- Datum: midway between a front and a rear arm root of a quadcopter, on the lower clamp plate. x points outwards, y to the tail, z up.
- The piece props the two roots apart, so that a blow on one arm is shared by the other.
- Each root has a round notch of 2.03 mm radius, centred at (0, 11.3) and (0, -11.3).
- An upper plate closes the layer at z = 5, except over a window at the middle. Nothing else holds the piece.
- A battery strap 15 mm wide and up to 2 mm thick crosses along x at y = 0, on the lower plate.
- Neighbours: a metal key with its face at x = -2.8; screw heads 5.7 mm across at (5.4, 10) and (5.4, -10), hanging from the upper plate.
- Load: about 200 N of thrust along y in a crash.
- Yearly need: 2,000.

This is a short strut in a 5 mm layer, so it is routed from 5 mm phenolic laminate, with no fastening of its own. Rounded ends of 2 mm radius sit in the notches with 0.03 mm of play, and the two plates keep it from lifting out.

The bar is 4 mm wide and 26.6 mm long over its ends. It bows 0.5 mm towards the key, and still clears it by 0.3 mm.

The strap needs a way through, so the underside is cut away over 17 mm, 2.2 mm high. That leaves 2.8 mm. Direct compression there is 200 / (4 x 2.8) = 18 MPa. The remaining section lies 1.1 mm above the line of thrust, which adds 200 x 1.1 / (4 x 2.8² / 6) = 42 MPa, and the bow adds about 13 MPa. The sum is about 73 MPa, below the 100 MPa or so that the laminate bears.

The part in CadQuery (millimetres):

```python
"""Guard bar. A strut between the roots of a front and a rear arm, cut from their sheet. It shares a blow between them and bridges the strap."""

import math

import cadquery as cq

ARM_T = 5
KNUCKLE_Y = 11.3
KNUCKLE_R = 2
BAR_ARCH = 0.5
STRAP_WAY, STRAP_WAY_H = 17, 2.2  # passage for a 15 mm battery strap


def bar_outline():
    arch_r = (KNUCKLE_Y**2 + BAR_ARCH**2) / (2 * BAR_ARCH)
    angle = math.asin(KNUCKLE_Y / arch_r)
    dx, dy = KNUCKLE_R * math.cos(angle), KNUCKLE_R * math.sin(angle)
    return (
        cq.Workplane("XY")
        .moveTo(-dx, -KNUCKLE_Y - dy)
        .threePointArc((-BAR_ARCH - KNUCKLE_R, 0), (-dx, KNUCKLE_Y + dy))
        .threePointArc((dy, KNUCKLE_Y + dx), (dx, KNUCKLE_Y - dy))
        .threePointArc((-BAR_ARCH + KNUCKLE_R, 0), (dx, -KNUCKLE_Y + dy))
        .threePointArc((dy, -KNUCKLE_Y - dx), (-dx, -KNUCKLE_Y - dy))
        .close()
    )


strap_way = cq.Workplane("XY").box(4 * KNUCKLE_R, STRAP_WAY, STRAP_WAY_H, centered=(True, True, False))
bar = bar_outline().extrude(ARM_T).cut(strap_way)

result = bar
```
